Three lithium cells keep a robot's position encoders counting while the power is off. They sit, with a small circuit board, on the inside of a steel side cover, and this part holds them there.

- Cells: 14.4 mm diameter, 50 mm long, with leads. Each must come out by hand without disturbing the others.
- Board: 50 × 28 × 1.6 mm, with four 3.2 mm holes at 43 × 21 mm and parts and solder underneath.
- Cover: M3 threads, measured from its centre, at (±8.9, −42.5) and (±21.5, 20.5 and 41.5).
- Everything passes a window of 56 × 96 mm in the housing when the cover is fitted.
- The arm moves fast, so the cells must not rattle out.
- 300 pieces a year.

Snap fingers, posts and end stops in one piece would need a costly mould for 300 a year. Printed in PA12 powder they need none, and the nylon is tough enough to flex.

The floor, 53 × 92 × 3 mm, passes the window with at least 1.5 mm on each side. The cells lie side by side at 17.8 mm pitch. Each is gripped by two pairs of fingers, 12 mm long and 1.2 mm thick, which reach 4 mm above the cell's middle. Barbs narrow the mouth by 0.4 mm a side, so a cell snaps in and pulls out alone. Low tabs leave it 0.6 mm of play at each end.

Four 7 mm posts lift the board to 7.4 mm above the cover, clear of its solder. The board's screws run through the posts into the cover and hold this end of the holder too; two short screws hold the other.

CAD program (build123d, mm):

```python
"""Battery holder."""

import math
from build123d import *

X = Vector(1, 0, 0)
Y = Vector(0, 1, 0)
CLEAR = {3: 3.4, 4: 4.5, 5: 5.5, 6: 6.6, 8: 9, 10: 11}
CELL = (14.4, 50)
CELL_PITCH = 17.8
HOLDER = (53, 92, 3)
BOARD_AT = 31
BOARD_POST = 7.4
BOARD_SCREWS = (43, 21)
CELL_FROM, HOLDER_SCREW_AT = -38, -42.5


def pair(apart):
    return [(-apart / 2, 0), (apart / 2, 0)]


def corners(width, height, y=0):
    return [(i * width / 2, y + j * height / 2) for i in (-1, 1) for j in (-1, 1)]


HOLDER_SPOTS = [(x, HOLDER_SCREW_AT) for x, _ in pair(CELL_PITCH)]
BOARD_SPOTS = corners(*BOARD_SCREWS, BOARD_AT)


def rod(plane, d, z0, z1, mode=Mode.ADD, at=((0, 0),)):
    with Locations(*[plane.location * Pos(x, y, (z0 + z1) / 2) for x, y in at]):
        Cylinder(d / 2, abs(z1 - z0), mode=mode)


def prism(plane, outline, z0, z1, mode=Mode.ADD, taper=0):
    extrude(plane.offset(z0) * outline, amount=abs(z1 - z0), dir=plane.z_dir * math.copysign(1, z1 - z0), taper=taper, mode=mode)


def oblong(width, height, r=0, at=(0, 0)):
    with BuildSketch() as outline:
        with Locations(at):
            RectangleRounded(width, height, r) if r else Rectangle(width, height)
    return outline.sketch


def span(x0, x1, y0, y1, r=0):
    return oblong(x1 - x0, y1 - y0, r, ((x0 + x1) / 2, (y0 + y1) / 2))


def polygon(points, r=0):
    if sum(a[0] * b[1] - a[1] * b[0] for a, b in zip(points, [*points[1:], points[0]])) < 0:
        points = points[::-1]
    with BuildSketch() as outline:
        Polygon(*points, align=None)
        if r:
            fillet(outline.vertices(), r)
    return outline.sketch


CELL_AXES = [Plane((k * CELL_PITCH, CELL_FROM, HOLDER[2] + CELL[0] / 2), X, Y) for k in (-1, 0, 1)]

r, floor, finger, barb = CELL[0] / 2, HOLDER[2], 1.2, 0.4
with BuildPart() as holder:
    for axis in CELL_AXES:
        for start in (6, CELL[1] - 18):
            prism(axis, span(-r - finger, r + finger, -4, r + 1), start, start + 12)
        rod(axis, CELL[0], 0, CELL[1], Mode.SUBTRACT)
        prism(axis, polygon([(-r, r), (r, r), (r, 0), (r - barb, -2.4), (r + barb, -4), (-r - barb, -4), (barb - r, -2.4), (-r, 0)]), 0, CELL[1], Mode.SUBTRACT)
        for start in (-2.6, CELL[1] + 0.6):
            prism(axis, span(-4, 4, 3, r + 1), start, start + 2)
    prism(Plane.XY, oblong(*HOLDER[:2], 5), 0, floor)
    rod(Plane.XY, 7, 0, BOARD_POST, at=BOARD_SPOTS)
    rod(Plane.XY, CLEAR[3], 0, BOARD_POST, Mode.SUBTRACT, BOARD_SPOTS + HOLDER_SPOTS)

result = holder.part
```
